Three identical pieces, stacked low in the chassis of an indoor forklift, hold the truck down against its load; 450 are needed a year. Each must weigh at least 200 kg, and the stack may be 330 mm high. With x forward from the line of the four M20 studs that hold the stack, the studs stand at y = ±150 and ±350. The room ends at a bulkhead at x = -328, at hose clamps at x = 56 and at side walls at y = ±417. Higher up, on the way down, the top edge of the leaning front wall stands at x = 43, and fittings welded inside the wall at y = -417 reach in to y = -407. Two ribs, 30 mm square, stand on the bulkhead, centred at x = -313, y = ±130. The stack is lowered in from above by hoist. M10 screws at x = -228 and -108, y = ±370, hold a battery tray on its top.

The job is mass in a given space at low cost, so I use plain S235 plate, flame cut, with no pattern or mould. A slab of 355 x 808 x 100 mm weighs about 220 kg after its holes and notches, and three make a stack of 300 mm.

It has to come down past walls, clamps and ribs on a hoist. I leave 13 mm to each side wall, 5 mm to the bulkhead and 24 mm to the clamps, and round the corners by 25 mm. Higher up the way is narrower: 11 mm to the front wall's top edge, and only 3 mm to the fittings on the side wall if the slab hangs in the middle. There it must hang 5 mm toward +y, which leaves 8 mm on both sides. Two notches in the rear edge pass the ribs with 8 mm in front of them and 15 mm at each side. The stud holes are 22 mm, so the studs still pass when the slabs lie slightly out of line.

Four blind M10 threads, 20 mm deep, match the battery tray. Every slab has them, since the same threads take lifting eyes while it is lowered, and all three stay interchangeable.

The model, in CadQuery:

```python
"""Ballast slab. The origin lies 772 in front of the line of the studs, level with the slab's underside."""

import cadquery as cq

SIDES = (-1, 1)
PITCH = {3: 0.5, 4: 0.7, 5: 0.8, 6: 1, 8: 1.25, 10: 1.5, 12: 1.75, 16: 2, 20: 2.5}
CLEAR = {3: 3.4, 4: 4.5, 5: 5.5, 6: 6.6, 8: 9, 10: 11, 12: 13.5, 16: 17.5, 20: 22}
BULKHEAD_X = -1110
BULKHEAD_T = 10
RIB_W = 30
RIB_Y = 130
RIB_X = BULKHEAD_X + BULKHEAD_T + RIB_W / 2
SLAB_T = 100
SLAB_X = (-1095, -740)
SLAB_HALF = 404
SLAB_STUDS = [(-772, s * y) for y in (150, 350) for s in SIDES]
BATTERY_X = -940
BATTERY_FEET = 370
BATTERY_SCREWS = [(BATTERY_X + u * 60, s * BATTERY_FEET) for s in SIDES for u in SIDES]  # the two at -y hold battery and tray, the two at +y only the tray


def tapped(d, depth):
    """The tool for a blind tapped hole that goes down from the origin. The core runs three pitches deeper than the thread."""
    core, floor = d - PITCH[d], -depth - 3 * PITCH[d]
    return (
        cq.Workplane("XZ")
        .polyline([(0, 1), (d / 2, 1), (d / 2, -depth), (core / 2, -depth), (core / 2, floor), (0, floor - 0.3 * core)])
        .close()
        .revolve(360, (0, 0), (0, 1))
    )


def make_ballast_slab():
    slab = (
        cq.Workplane("XY", origin=(SLAB_X[0], 0, 0))
        .box(SLAB_X[1] - SLAB_X[0], 2 * SLAB_HALF, SLAB_T, centered=(False, True, False))
        .edges("|Z")
        .fillet(25)
        .faces(">Z")
        .workplane(origin=(0, 0, SLAB_T))
        .pushPoints(SLAB_STUDS)
        .hole(CLEAR[20])
    )

    notch = (
        cq.Workplane("XY", origin=(RIB_X - RIB_W, 0, -1))
        .box(1.5 * RIB_W + 8, 2 * RIB_W, SLAB_T + 2, centered=(False, True, False))
        .edges("|Z")
        .fillet(10)
    )
    for s in SIDES:  # it is lowered past the bulkhead's ribs
        slab = slab.cut(notch.translate((0, s * RIB_Y, 0)))

    screw_hole = tapped(10, 20)
    for x, y in BATTERY_SCREWS:  # for the battery, or for lifting eyes
        slab = slab.cut(screw_hole.translate((x, y, SLAB_T)))
    return slab


result = make_ballast_slab()
```
